- Protects a grease nipple on a cylinder's end sleeve, inside a timber grapple where bark, branches and logs push past.
- Datum: the crown of the steel sleeve, which is 65 mm in diameter and can be welded on.
- The M6 nipple stands on the crown, 10.5 mm high, with a 7 mm hexagon at its foot.
- The mouthpiece of a grease gun must still push straight onto the nipple. A fitter must also be able to unscrew the nipple with a slim socket.
- Load: knocks and scraping from any side.
- Mud and rain; dirt must be easy to wipe out.
- 600 a year.

Knocks come from every side, so the guard is a closed ring round the nipple, not a bracket on one side.

It is 14 mm high and stands 3.5 mm above the nipple's head, so a log that slides across touches the ring first. The 20 mm bore leaves about 6 mm all round the hexagon for a slim socket or the gun's mouthpiece. With an outside diameter of 28 mm the wall is 4 mm, enough to weld without burning through.

The ring is cut from S355 tube on a lathe, with square ends and 0.5 mm chamfers. Its foot is not shaped to the sleeve. On a 65 mm cylinder the gap at the ring's outer edge is about 3 mm, which the weld bridges, so a second machining step is saved.

CAD program (CadQuery, mm):

```python
"""Nipple guard."""

import cadquery as cq

GUARD_D, GUARD_BORE, GUARD_H = 28, 20, 14

# a tube with all its edges chamfered
result = (
    cq.Workplane("XY")
    .circle(GUARD_D / 2)
    .circle(GUARD_BORE / 2)
    .extrude(GUARD_H)
    .faces("<Z or >Z")
    .edges()
    .chamfer(0.5)
)
```
